All sensor signals of a linear slide leave through one M8 x 0.5 panel socket with a 10 mm hexagon flange, and this part holds it beside the slide's side cover. With the socket's axis as datum, parallel to the cover and 11.5 mm out from it, the cover has a T-slot for M3 square nuts running 12.6 mm above; a ledge lies 7 mm below, moving parts pass 20 mm above, save for a sensor flag that hangs to 3 mm above and stays at least 16 mm behind the socket's flange, and nothing may stand more than 24 mm out from the cover. The plug is pushed in by hand along the axis with about 20 N, the place is dry and dusty, and 1,500 a year are wanted.

The socket needs a face square to the slide and the T-slot one flat along it, so this is an angle with a single bend. I laser cut it from 2 mm DC01, bend it to a 2 mm inside radius and zinc plate it.

The socket's leg is 17.5 mm long and 12.5 mm high, with 6 mm corners at its free end. It is tapped M8 x 0.5, and 2 mm of sheet, less a 0.3 mm chamfer, gives three full threads. The flange bears on the sheet, so pushing the plug in doesn't load the thread. From the axis to the bend is 7.5 mm, so 20 N gives 150 N mm on a section of 8.3 mm³: 18 MPa, which is little.

The other leg lies along the cover, 15.5 mm long, and clears the ledge by 0.75 mm. From it a tab 10 mm wide rises to 16.5 mm above the axis, with a 3.4 mm hole at the slot's height. One screw holds the bracket, and it can be slid along the slot, but only short of the flag's path.

The model, in FreeCAD:

```python
"""Socket bracket. An angle whose back is x = 0; the socket's axis lies along Y at x = 11.5, z = 0.

WALL_X and SOCKET_X count from the slide's middle, and SLOT_Z, SOCKET_Z and BRACKET_TOP from its underside.
"""

from math import cos, radians

import FreeCAD as App
import Part
from FreeCAD import Vector

CLEARANCE = {2.5: 2.9, 3: 3.4, 4: 4.5}
WALL_X = 19
SLOT_Z = 39.6
BRACKET_W = 10
BRACKET_T = 2
BRACKET_TOP = 43.5
BRACKET_R = 0.9
SOCKET_X = 30.5
SOCKET_Z = 27
SOCKET_SCREW_Y = 10.5
SOCKET_LEG = (17.5, 12.5)
SOCKET_LEG_R = 6
SOCKET_D = 8

SHELF_ROOT = 2 * BRACKET_T


def angle_section(reach, height):
    """A bent angle with its outer corner at the origin and its legs along X and -Y."""
    def bend(start, radius, end):
        middle = Vector(SHELF_ROOT - radius * cos(radians(45)), -SHELF_ROOT + radius * cos(radians(45)), 0)
        return Part.Arc(start, middle, end).toShape()

    outer = Vector(0, -SHELF_ROOT, 0), Vector(SHELF_ROOT, 0, 0)
    inner = Vector(BRACKET_T, -SHELF_ROOT, 0), Vector(SHELF_ROOT, -BRACKET_T, 0)
    shelf_end = Part.makePolygon([outer[1], Vector(reach, 0, 0), Vector(reach, -BRACKET_T, 0), inner[1]])
    back_end = Part.makePolygon([inner[0], Vector(BRACKET_T, -height, 0), Vector(0, -height, 0), outer[0]])
    return Part.Face(Part.Wire([
        bend(outer[0], SHELF_ROOT, outer[1]),
        *shelf_end.Edges,
        bend(inner[1], SHELF_ROOT - BRACKET_T, inner[0]),
        *back_end.Edges,
    ]))


(reach, height), top, length = SOCKET_LEG, BRACKET_TOP - SOCKET_Z, SOCKET_SCREW_Y + BRACKET_W / 2

section = angle_section(reach, length)
section.translate(Vector(0, 0, -height / 2))
bracket = section.extrude(Vector(0, 0, height))
bracket = bracket.fuse(Part.makeBox(BRACKET_T, BRACKET_W, top, Vector(0, -length, 0))).removeSplitter()

# The back's corners, with the inner one beside the tab
corners = [e for e in bracket.Edges
           if e.BoundBox.XLength > BRACKET_T / 2 and e.CenterOfMass.y < -SHELF_ROOT]
bracket = bracket.makeFillet(BRACKET_R, corners)

# The shelf's free corners
corners = [e for e in bracket.Edges
           if e.BoundBox.YLength > BRACKET_T / 2 and e.CenterOfMass.x > reach - 0.01]
bracket = bracket.makeFillet(SOCKET_LEG_R, corners)

screw_hole = Part.makeCylinder(CLEARANCE[3] / 2, BRACKET_T + 2,
                               Vector(-1, -SOCKET_SCREW_Y, SLOT_Z - SOCKET_Z), Vector(1, 0, 0))
socket_hole = Part.makeCylinder(SOCKET_D / 2, BRACKET_T + 2,
                                Vector(SOCKET_X - WALL_X, 1, 0), Vector(0, -1, 0))

result = bracket.cut([screw_hole, socket_hole])
Part.show(result)
```
